A computer, a router and a power board should be wired on the bench and dropped into the robot as one unit. Design what carries them. Datum: the middle of its place on the chassis floor, x across, y along.

The floor has M5 threads at (±182, ±60) and mustn't be drilled further. Walls stand at x ±213 and y −92, and other equipment starts at y 90. Lips along the top of the side walls reach in to x ±193, and the unit must pass down between them.

- Computer: 1.1 kg, M4 holes at (−154, ±40) and (−10, ±40).
- Router: 0.13 kg, M4 holes at (38, 56) and (132, 56).
- Board: M3 holes at (20, −72), (150, −72), (20, 8) and (150, 8); its solder side needs 8 mm of air.

Units are fitted from above only. Bumps reach 5 g in a dry bay. Fifty a year.

Fitting from above means that the threads must belong to the tray. I use pressed-in M4 nuts under the computer and router and M3 standoffs, 12 high, under the board. The nuts and their screws stick out below, so the top is raised to 16 and leaves 14 of free height. The floor stays undrilled.

A hat section does this with four folds in one 2 mm sheet of 5052. It is 340 wide and 170 long, with a 20 mm foot on each side, and so passes the walls' lips with 3 to spare at each. The foot holes are 6.6 for M5 screws, which lets the folds vary a little. They stand 12 outside the legs, so a driver reaches the heads.

At 5 g the load is about 79 N, with the sheet's own 0.3 kg. Spread over the 340 span it gives 3.4 N m on a 170 × 2 section, or 30 MPa. The sheet bends about 5 mm at worst, well short of the floor.

The part in build123d (millimetres):

```python
"""Electronics tray."""

from build123d import *

SHEET_T = 2
EAR = 14
TRAY_W = 340
TRAY_L = 170
TRAY_H = 16
TRAY_FOOT = 20
TRAY_FEET = [(x * (TRAY_W / 2 + 12), y) for x in (-1, 1) for y in (-60, 60)]
COMPUTER, COMPUTER_AT, COMPUTER_ROWS = (130, 120, 52), (-82, 0), (-40, 40)
ROUTER = (80, 48, 24)
ROUTER_AT = (85, 56)
POWER_BOARD, POWER_BOARD_AT = (140, 90), (85, -32)
BOARD_MARGIN = 5
CLEAR = {3: 3.4, 4: 4.5, 5: 5.5, 6: 6.6, 8: 9, 10: 11}
CLINCH = {4: (5.4, 7.9, 2), 5: (6.4, 8.7, 2)}  # hole, body, height
STANDOFF_D = 4.2
Z = Vector(0, 0, 1)
TOP = (Align.CENTER, Align.CENTER, Align.MAX)


def shifted(points, by):
    return [(x + by[0], y + by[1]) for x, y in points]


def corners(width, length):
    return [(x * width / 2, y * length / 2) for x in (-1, 1) for y in (-1, 1)]


def outline(points):
    """A face through corners (x, y) or (x, y, radius)."""
    with BuildSketch() as sketch:
        Polygon(*[p[:2] for p in points], align=None)
        for x, y, *radius in points:
            if radius:
                fillet(sketch.vertices().sort_by_distance((x, y, 0))[0], radius[0])
    face = sketch.sketch.face()
    return face if face.normal_at().Z > 0 else -face


def folded(path, t):
    """The section of a bent sheet that lies to the left of the path; the inside radius is one thickness."""
    ways = [(Vector(b) - Vector(a)).normalized() for a, b in zip(path, path[1:])]
    near, far = [], []
    for point, before, after in zip(path, [ways[0], *ways], [*ways, ways[-1]]):
        turn = before.cross(after).Z
        inner = Vector(point) + Z.cross(before + after) * (t / (1 + before.dot(after)))
        near.append((*point, 2 * t if turn > 0 else t) if turn else point)
        far.append((inner.X, inner.Y, t if turn > 0 else 2 * t) if turn else (inner.X, inner.Y))
    return outline(near + far[::-1])


def holes(plane, points, d, depth):
    """Round holes from the plane down into the piece being built."""
    with Locations(*[plane.location * Pos(*p) for p in points]):
        Cylinder(d / 2, depth, align=TOP, mode=Mode.SUBTRACT)


def level(z):
    return Plane.XY.offset(z)


def ears(size, rows=(0,)):
    """The fixing holes of a unit with a flange at each end."""
    return [(s * (size[0] / 2 + EAR / 2), y) for s in (-1, 1) for y in rows]


def board_holes(size):
    return corners(size[0] - 2 * BOARD_MARGIN, size[1] - 2 * BOARD_MARGIN)


TRAY_NUTS = shifted(ears(COMPUTER, COMPUTER_ROWS), COMPUTER_AT) + shifted(ears(ROUTER), ROUTER_AT)
TRAY_STANDOFFS = shifted(board_holes(POWER_BOARD), POWER_BOARD_AT)


def hat(width, height, foot):
    """The section of a bent hat, by its outside width and height."""
    half, out = width / 2, width / 2 + foot
    return folded([(out, SHEET_T), (half, SHEET_T), (half, height), (-half, height), (-half, SHEET_T), (-out, SHEET_T)], SHEET_T)


with BuildPart() as tray:
    extrude(Plane.XZ * hat(TRAY_W, TRAY_H, TRAY_FOOT), TRAY_L / 2, both=True)
    holes(level(SHEET_T), TRAY_FEET, CLEAR[6], SHEET_T)
    holes(level(TRAY_H), TRAY_NUTS, CLINCH[4][0], SHEET_T)
    holes(level(TRAY_H), TRAY_STANDOFFS, STANDOFF_D, SHEET_T)

result = tray.part
```
